A crane's folding leg hangs on a bracket that grips a chassis lug between two jaws, and this side plate joins the jaws to the leg's arm and lifting cylinder. Measured out from the leg's upright swing axis and up from the ground, the arm's 35 mm pin lies at 255 and 607 and the cylinder's at 140 and 862; the jaws, 25 mm thick, lie at 535 to 561 and 727 to 752, from 72 behind the axis to 150 out, and an upright web stands between them with its inner face at 95, the space inside it being swept by the lug. The foot's 26 kN, 2,106 out, becomes 183 kN on the arm's pin and 173 kN on the cylinder's, shared with a second plate; it works outdoors, and 600 are made a year.

I make the cheek as one C-shaped plate of 12.7 mm S355, so that the forces of arm and cylinder, which largely oppose each other, meet inside it instead of crossing a weld.

- **Mouth:** it is open from the back to 96 mm out, so the lug can sweep through and the web closes its end.
- **Jaw seams:** the plate stands 5 to 7 mm past the jaws' outer faces, which leaves a ledge for the fillet welds.
- **Pin holes:** half of 183 kN on 35 × 12.7 mm gives 206 MPa of bearing pressure. About 39 mm of plate stays outside the arm's pin hole, so tearing out is resisted at about 92 MPa in shear.

The outline is laser-cut. The 35 mm holes are drilled, as a cut edge is too rough for that pressure. Large radii lead the edge from one pin to the other.

The model, in FreeCAD:

```python
"""Bracket cheek."""

import math

import FreeCAD as App
import Part
from FreeCAD import Vector

T10 = 9.53
T13 = 12.7
END_PLAY = 0.5
DECK_Z = 725
BEAM_H = 140
BEAM_Z = DECK_Z - T10 - BEAM_H
BELLY_Z = BEAM_Z - T13
BOSS_PROUD = 1.5
LEG_PIN = 35
HIP = (255, 607)
JACK_FOOT = (140, 862)
BRACKET_THROAT = 95
BRACKET_BACK = -64
BRACKET_BOTTOM = 530
JAW_LOW, JAW_HIGH = BELLY_Z - BOSS_PROUD - END_PLAY, DECK_Z + BOSS_PROUD + END_PLAY


def outline(corners):
    """A face through corners (x, y) or (x, y, radius)."""
    points = [Vector(c[0], c[1], 0) for c in corners]
    bends = []  # start, middle and end of the arc at each corner
    for i, corner in enumerate(corners):
        p = points[i]
        if len(corner) == 2:
            bends.append((p, None, p))
            continue
        radius = corner[2]
        back = (points[i - 1] - p).normalize()
        ahead = (points[(i + 1) % len(points)] - p).normalize()
        half = back.getAngle(ahead) / 2
        setback = radius / math.tan(half)
        middle = p + (back + ahead).normalize() * (radius / math.sin(half) - radius)
        bends.append((p + back * setback, middle, p + ahead * setback))
    edges = []
    for i, (start, middle, end) in enumerate(bends):
        edges.append(Part.LineSegment(bends[i - 1][2], start).toShape())
        if middle is not None:
            edges.append(Part.Arc(start, middle, end).toShape())
    return Part.Face(Part.Wire(edges))


corners = [(BRACKET_BACK, BRACKET_BOTTOM, 10), (325, BRACKET_BOTTOM, 55), (305, 650, 60), (215, 760, 100), (JACK_FOOT[0] + 25, 955, 42),
           (BRACKET_BACK, JAW_HIGH + 32, 10), (BRACKET_BACK, JAW_HIGH), (BRACKET_THROAT + 1, JAW_HIGH), (BRACKET_THROAT + 1, JAW_LOW), (BRACKET_BACK, JAW_LOW)]
thickness = T13
holes = [(LEG_PIN, [HIP, JACK_FOOT])]

piece = outline(corners).extrude(Vector(0, 0, thickness))
for diameter, centres in holes:
    for x, y in centres:
        piece = piece.cut(Part.makeCylinder(diameter / 2, thickness + 2, Vector(x, y, -1)))

result = piece
Part.show(result)
```
